Two castors at each end of a warehouse robot share a rocking beam, so that both stay on the floor. Take the middle of the beam's underside as datum. The pivot runs fore and aft 22 mm below it, in two blocks centred 26 mm ahead and behind; each block is 52 mm long across the robot and has two M8 threads 36 mm apart in that direction. The castor plates, 10 mm thick, lie against the underside 150 mm to either side, with four 9 mm holes on 50 mm fore and aft by 80 mm across. Castors must be changeable from below. Each carries up to 1.8 kN, and its wheel trails the swivel by 20 mm. Frame stops 62 mm to either side, 2.4 mm below the underside, limit the rocking to 2 degrees. A deck lies 26 mm above the datum; at the front of the robot, screw ends hang 3 mm below it over the beam, as far out as 188 mm from the middle. The yearly need is 400.

A flat bar does this job, and the low deck favours it. I cut it by laser from 15 mm S355, 76 x 404 mm, and zinc it.

The worst bending comes when a castor has swung outward, with its wheel 170 mm from the middle. At the block screws, 18 mm out, the moment is 1.8 kN x 152 mm = 274 Nm. Two 9 mm holes leave 58 mm of width there, so the stress is 274,000/(58 x 15²/6) = 126 MPa, about a third of yield.

Rocking 2 degrees lifts the beam's end 7 mm, to 22 mm of the 23 available under the deck's screw ends. A bar 2 mm thicker would touch them.

The castor holes are tapped M8 in the beam itself, so the screws go in from below and no nut has to be held above. Inside each castor pattern a 44 x 52 mm window saves about 0.25 kg. The underside stays whole where the frame stops meet it.

CAD program (build123d, mm):

```python
"""Swing beam."""

from build123d import *

BOTH = (-1, 1)
QUARTERS = [(i, j) for i in BOTH for j in BOTH]
DOWN = (Align.CENTER, Align.CENTER, Align.MAX)
CLEAR = {3: 3.4, 4: 4.5, 5: 5.5, 6: 6.6, 8: 9}  # ISO 273 medium
PITCH = {3: 0.5, 4: 0.7, 5: 0.8, 6: 1, 8: 1.25}


def corners_of(length, width, centre=(0, 0)):
    return [(centre[0] + i * length / 2, centre[1] + j * width / 2) for i, j in QUARTERS]


EYE_WIDTH = 18
EYE_GAP = 2
BLOCK_SCREW_PITCH = 36
BEAM_SIZE = (76, 404)
BEAM_THICK = 15
BEAM_LUG = 30
BEAM_WINDOW = (44, 52)
BEAM_BLOCK_X = BEAM_LUG / 2 + EYE_GAP + EYE_WIDTH / 2
CASTOR_Y = 150
CASTOR_BOLTS = (50, 80)


def tapped(d, depth=None):
    """A thread at each current location; a blind one is drilled three pitches deeper."""
    if depth is None:
        Hole(d / 2)
        return
    for across, deep in ((d, depth), (tap_drill(d), depth + 3 * PITCH[d])):
        Cylinder(across / 2, deep, align=DOWN, mode=Mode.SUBTRACT)


def tap_drill(d):
    return round(d - PITCH[d] + 0.01, 1)


def beam_screws():
    """The screws of the two castors, and those of the two pivot blocks."""
    return [p for s in BOTH for p in corners_of(*CASTOR_BOLTS, (0, s * CASTOR_Y))], corners_of(2 * BEAM_BLOCK_X, BLOCK_SCREW_PITCH)


with BuildPart() as beam:
    with BuildSketch():
        RectangleRounded(*BEAM_SIZE, 12)
        with Locations(*beam_screws()[1]):
            Circle(CLEAR[8] / 2, mode=Mode.SUBTRACT)
        with GridLocations(0, 2 * CASTOR_Y, 1, 2):
            RectangleRounded(*BEAM_WINDOW, 12, mode=Mode.SUBTRACT)
    extrude(amount=BEAM_THICK)
    with Locations(*beam_screws()[0]):
        tapped(8)

result = beam.part
```
